A burette tip has to be parked somewhere clean when the reagent unit is off its titrator. Design a removable holder that stands upright in the unit and catches the drips.

The tip is 153 mm long: a 3 mm capillary, a 6 mm stem, and a 9 mm head over the last 17 mm. The head must stay within reach of the fingers.

Heights are from the top of the steel strip that the holder stands on.
- Strip: 1.5 mm thick, with a 6.4 mm hole on the holder's axis.
- The unit's top has a bore on the same axis, from 19 to 49 mm up, which narrows from 18.6 to 18.0 mm. The holder goes in from above.
- Above the top, keep within 15 mm of the axis.

Reagents include acids and alkalis. The user should see when it needs emptying. 2,000 a year.

A plain tube closed at the bottom does this. I mould it in natural PP, which stands acids and alkalis and lets the liquid level show once the tube is lifted out. In place it does not show: the unit's opaque body hides the lowest 49 mm, where about 7 mL can gather unseen round the tip's point. So the instructions must tell the user to lift the tube and look each time the tip is taken out for use, and to empty it if there is liquid in it.

The tube is 142 mm long with a 1.5 mm floor. That is 140.5 mm of depth, so 12.5 mm of the tip's head stands out for the fingers.

A core this long needs draft to come out. The tube widens by 0.6 degrees a side, from 16.4 mm at the foot to 19.3 mm under the lip. The taper suits the unit's bore too: the foot drops in easily, and at the top of the bore the tube is 17.4 mm across, with about 0.5 mm of play. The wall is 1.3 mm throughout, because core and cavity taper alike.

A 6 mm peg under the floor, as long as the strip is thick, keeps the foot in place without a fastener. The lip, 1.5 mm thick and 22.3 mm across, gives a grip for lifting the tube out.

CAD program (CadQuery, mm):

```python
"""Long storage tube. Its z = 0 is the top of the steel strip; STORE_TOPS and RUNNER_Z are heights above the bench."""

import math
import cadquery as cq

DRAFT = 0.6  # degrees, on deep walls
STORE_TOPS = (270, 298)
STORE_FOOT_D, STORE_PEG_D = 16.4, 6  # the peg stands in the hole of the steel strip, here called the runner
RUNNER_Z = 154.5
RUNNER_T = 1.5


def tan(degrees):
    return math.tan(math.radians(degrees))


top = STORE_TOPS[1]

length = top - RUNNER_Z - RUNNER_T
mouth = STORE_FOOT_D + 2 * (length - 1.5) * tan(DRAFT)

tube = (
    cq.Workplane("XZ")
    .moveTo(0, -RUNNER_T)
    # peg
    .lineTo(STORE_PEG_D / 2 - RUNNER_T * tan(2), -RUNNER_T)
    .lineTo(STORE_PEG_D / 2, 0)
    # outer wall
    .lineTo(STORE_FOOT_D / 2, 0)
    .lineTo(mouth / 2, length - 1.5)
    # rim
    .lineTo(mouth / 2 + 1.5, length - 1.5)
    .lineTo(mouth / 2 + 1.5 - 1.5 * tan(DRAFT), length)
    # bore
    .lineTo(mouth / 2 - 1.3, length)
    .lineTo(STORE_FOOT_D / 2 - 1.3, 1.5)
    .lineTo(0, 1.5)
    .close()
    .revolve(360, (0, 0, 0), (0, 1, 0))
)

result = tube
```
